Design the magnet body of a spring-applied shaft brake. Datum: its front face on the axis, z rearward, mm.

- A flat steel armature, 100 outside, 38 inside and 3.8 thick, lies 0.15 in front and must be pulled to this face.
- Six coil springs push the armature away with 78 N each: 6 across, 13.15 long when the brake is on, evenly spread.
- Coil: a ring 79.8 outside, 58.2 inside, 10.8 long, 24 V and 20 W, potted in. Two leads of 1.2 leave sideways.
- Three spacers of 8 stand on the front face on a 90 circle from 0°, each held by an M4 screw that enters 9.3.
- Behind: a recess of 100.06 and four M4 screws on a 48 circle at 45°, entering 7.5.
- The shaft, 17 across with a circlip to about 24, turns inside.
- 100 °C, damp air possible, 20,000 a year.

The body has to carry flux, so it is mild steel, turned from hollow bar to 100 × 38 × 16, with its coil groove. The spring pockets are then milled, and zinc plating keeps rust off.

A groove from 58 to 80, 11.5 deep, takes the coil and leaves two ring-shaped poles. Balancing 6 × 77.8 = 467 N needs about 0.7 T at the inner pole. The 4.5 mm back then carries about 1.3 T where it is narrowest, still below saturation.

The outer pole is 10 wide. It holds six spring pockets, 6.5 across and 13 deep, on the spacers' circle, leaving 1.75 mm of steel on each side. They start at 30°, so that each lies 30° from the nearest spacer thread. The rear threads sit in the middle of the inner pole. A 4 mm cross hole at 60° leads the wires out between two pockets.

The model, in CadQuery:

```python
"""Brake yoke."""

import math
import cadquery as cq

lead_in = 0.5
pitch_of = {2.5: 0.45, 3: 0.5, 4: 0.7, 5: 0.8, 6: 1}
plate_thread_l = 10.5
yoke_thread_l = 9
yoke_d = 100
yoke_bore = 38
yoke_l = 16
coil_groove, coil_depth, yoke_screw_pcd = (58, 80), 11.5, 48
brake_pcd = 90
brake_lead_angle = 60
brake_lead_z = 7
brake_lead_hole = 4
spring_hole = 6.5
spring_depth = 13


def polar(r, angle):
    return r * math.cos(math.radians(angle)), r * math.sin(math.radians(angle))


def circle_spots(pcd, count, start=0):
    return [polar(pcd / 2, start + 360 * k / count) for k in range(count)]


spacer_spots, spring_spots = circle_spots(brake_pcd, 3), circle_spots(brake_pcd, 6, 30)
yoke_screw_spots = circle_spots(yoke_screw_pcd, 4, 45)


def tap_drill(d):
    return round(d - pitch_of[d], 2)


def drilled_depth(d, depth):
    return depth + 3 * pitch_of[d]


pole_w = (yoke_d - coil_groove[1]) / 2

front = cq.Workplane("XY")
rear = cq.Workplane("XY", origin=(0, 0, yoke_l))
brake_lead_place = cq.Workplane(
    cq.Plane(
        origin=(*polar(yoke_d / 2, brake_lead_angle), brake_lead_z),
        normal=(*polar(1, brake_lead_angle), 0),
    )
)

yoke = (
    cq.Workplane("XY")
    .circle(yoke_d / 2)
    .circle(yoke_bore / 2)
    .extrude(yoke_l)
    .faces(">Z")
    .edges(cq.selectors.RadiusNthSelector(-1))
    .chamfer(lead_in)
)
yoke = (
    yoke.copyWorkplane(front)
    .circle(coil_groove[1] / 2)
    .circle(coil_groove[0] / 2)
    .cutBlind(coil_depth)
    .pushPoints(spring_spots)
    .circle(spring_hole / 2)
    .cutBlind(spring_depth)
    .pushPoints(spacer_spots)
    .circle(4 / 2)
    .cutBlind(plate_thread_l)
    .pushPoints(spacer_spots)
    .circle(tap_drill(4) / 2)
    .cutBlind(drilled_depth(4, plate_thread_l))
)
yoke = (
    yoke.copyWorkplane(rear)
    .pushPoints(yoke_screw_spots)
    .circle(4 / 2)
    .cutBlind(-yoke_thread_l)
    .pushPoints(yoke_screw_spots)
    .circle(tap_drill(4) / 2)
    .cutBlind(-drilled_depth(4, yoke_thread_l))
)
yoke = yoke.copyWorkplane(brake_lead_place).circle(brake_lead_hole / 2).cutBlind(-(pole_w + 1))

result = yoke
```
